A camera's rotation gear slips when the head is knocked. A wave spring (29.5 inside, 37 outside) presses it, and three M3 set screws in a locknut adjust that spring. Three points can't press on a wavy spring directly; your part goes between them and spreads the force.

- The screws stand 17 mm from the axis, 120° apart.
- Part and spring sit on a sleeve of 28.94 mm.
- From the nut's face to the spring there are 2.5 mm at the normal setting.
- A motor pinion's hub passes 24 mm from the axis.

The force is 280 N normally and up to 420 N. Nut, part and spring turn together, and the part must not creep round under the screws. It runs in grease inside a dry housing. Thirty a year.

The ring has to be stiff enough to load the spring all round, yet leave the screws some travel. Two millimetres of the 2.5 go to the ring, and 0.5 stays free in front of the nut.

At 420 N each screw carries 140 N. Taking each third of the ring as a straight beam, that bends it with about 150 MPa at the screws, which 303 stainless stands.

The bore is 29.1, so the ring slides on the sleeve and stays centred. It doesn't keep the ring square: 0.16 of play on a length of 2 would let it tilt by about 3°, over 2 mm across the ring. The three screws do that, so they must be turned by equal amounts. The outside is 40: it covers the whole spring and keeps 4 mm from the pinion's hub.

Three flat seats, 3.2 mm across and 0.5 deep, take the screws' tips. They make the ring turn with the nut, so the setting can't be rubbed away. It is turned and parted from bar, then faced.

The model, in CadQuery:

```python
"""Clutch ring. z = 0 is its face with the seats, 0.5 from the nut's face at the normal setting; Z runs toward the spring."""

import cadquery as cq

CLUTCH_SEAT = 29
NUT_D = 40
CLUTCH_RING_T = 2

ring = (
    cq.Workplane("XY")
    .circle(NUT_D / 2)
    .circle((CLUTCH_SEAT + 0.1) / 2)
    .extrude(CLUTCH_RING_T)
)

set_screw_seats = (
    cq.Workplane("XY")
    .polarArray(17, 90, 360, 3)
    .circle(3.2 / 2)
    .extrude(0.5)
)

result = ring.cut(set_screw_seats)
```
